- Closes the underside of a belt housing against dust and fingers; comes off whenever the belt or motor is changed.
- Datum: the screw axis, y positive away from the motor.
- Housing's lower face: a frame 78 mm wide, from y 41 to -114.5, corner radius 4 mm. Its opening is 50 mm wide, from y 24 to -112.
- M3 threads, 6.5 mm deep, at x ±34 and y 24, -42 and -108.
- Pulleys turn 2 mm inside the frame's lower face.
- Below that face 16 mm are free in the machine.
- No working load, only handling.
- 1,200 a year, in a dry hall.

With no load to carry, this can be a flat sheet. 5052-H32, 3 mm thick, is laser-cut, countersunk in a jig, tumbled and anodised black. It has no bends and needs no tool of its own.

The thickness has two uses. It keeps the sheet stiff over the 50 mm opening, where the pulleys are only 2 mm away. It also takes the whole countersink: 6.72 mm down to a 3.4 mm hole at 90° is 1.7 mm deep. The screw heads end flush, so nothing catches when the unit is lowered into the machine, and the lid uses 3 of the 16 mm free.

The outline follows the housing's frame, 78 x 155.5 mm with 4 mm corners. Six M3 screws hold it. In the machine only 13 mm are left below the lid, too little for a key or for changing the belt. So the fitter first frees the rod end from its load, undoes the base plate's six M6 screws and lifts the unit out; then the six M3 screws are all that is left to undo to reach the belt.

The part in build123d (millimetres):

```python
"""Lid."""

from build123d import *

CLEAR = {3: 3.4, 4: 4.5, 5: 5.5, 6: 6.6}  # clearance holes
SUNK_HEAD = 2.24  # ISO 10642: head over thread diameter
HOUSING_ACROSS = 68
HOUSING_W = 78
HOUSING_BACK = 41
HOUSING_FRONT = -114.5
HOUSING_R = 4
LID_T = 3
LID_M = 3
LID_ROWS = (24, -42, -108)
LID_HOLES = [(x * HOUSING_ACROSS / 2, y) for x in (-1, 1) for y in LID_ROWS[::-x]]


def box_corners(width, front, back, r):
    return [(-width / 2, front, r), (width / 2, front, r), (width / 2, back, r), (-width / 2, back, r)]


HOUSING_OUTLINE = box_corners(HOUSING_W, HOUSING_FRONT, HOUSING_BACK, HOUSING_R)


def outline(corners, z=0):
    """A flat sketch through corners, each with its radius, at height z."""
    with BuildSketch(Plane.XY.offset(z)) as sketch:
        Polygon(*[(x, y) for x, y, _ in corners], align=None)
        for radius in {r for _, _, r in corners if r}:
            fillet([sketch.vertices().sort_by_distance((x, y, 0))[0] for x, y, r in corners if r == radius], radius)
    return sketch.sketch


def from_below(points, z):
    """Places on a face that looks down."""
    return [Location((x, y, z), (180, 0, 0)) for x, y in points]


with BuildPart() as lid:
    extrude(outline(HOUSING_OUTLINE), LID_T)
    with Locations(*from_below(LID_HOLES, 0)):
        CounterSinkHole(CLEAR[LID_M] / 2, SUNK_HEAD * LID_M / 2, LID_T, 90)

result = lid.part
```
